Two shielded ball bearings, 4 × 8 × 3 mm, sit in one 8.02 mm bore through a bracket 10 mm thick, with their 0.6 mm flanges outside at either end. A part is needed between their inner rings so that the axle's nut can be tightened hard without loading the balls; 0.1 mm of total end play is wanted. The axle is 3.99 mm in diameter with a 0.5 mm lead at its tip, and must find its way through again after it has been taken out. At the bearing's face the inner ring is 5.4 mm across, the outer ring begins at 7.1 mm, and the shield between them lies 0.2 mm deep. Make 40 a year.

The length follows from the stack: 10 + 0.1 + 2 × 0.6 − 2 × 3 = 5.3 mm. It is held to 0.02 mm, because any error goes straight into the end play. Brass bar turns cleanly to that, with the ends faced last.

The ends are 5.8 mm across. They cover the whole inner ring, stay clear of the outer one, and pass 0.2 mm above the shield.

With the axle out, a plain 5.8 mm sleeve would drop 1.1 mm in the bore and block the way. A belt of 7.4 mm round the middle limits the drop to 0.3 mm, which the axle's 0.5 mm lead can pick up. The belt stops 1 mm short of each end, so that it can't touch the outer rings. The bore is 4.1 mm, a free fit on the axle.

CAD program (OpenSCAD, mm):

```openscad
// Bearing spacer.

$fn = 96;

bearing_w = 3;
bearing_flange = 0.6;
bracket_t = 10;
// the spacer is long, so the nut cannot load the balls
spacer_d = 5.8;
spacer_bore = 4.1;
end_play = 0.1;
spacer_l = bracket_t + end_play + 2 * bearing_flange - 2 * bearing_w;
// the belt keeps the spacer in line while the axle is out
spacer_belt_d = 7.4;
spacer_end = 1;
eps = 0.01;

module spacer() {
    difference() {
        union() {
            cylinder(d = spacer_d, h = spacer_l);
            translate([0, 0, spacer_end])
                cylinder(d = spacer_belt_d, h = spacer_l - 2 * spacer_end);
        }
        translate([0, 0, -eps])
            cylinder(d = spacer_bore, h = spacer_l + 2 * eps);
    }
}

spacer();
```
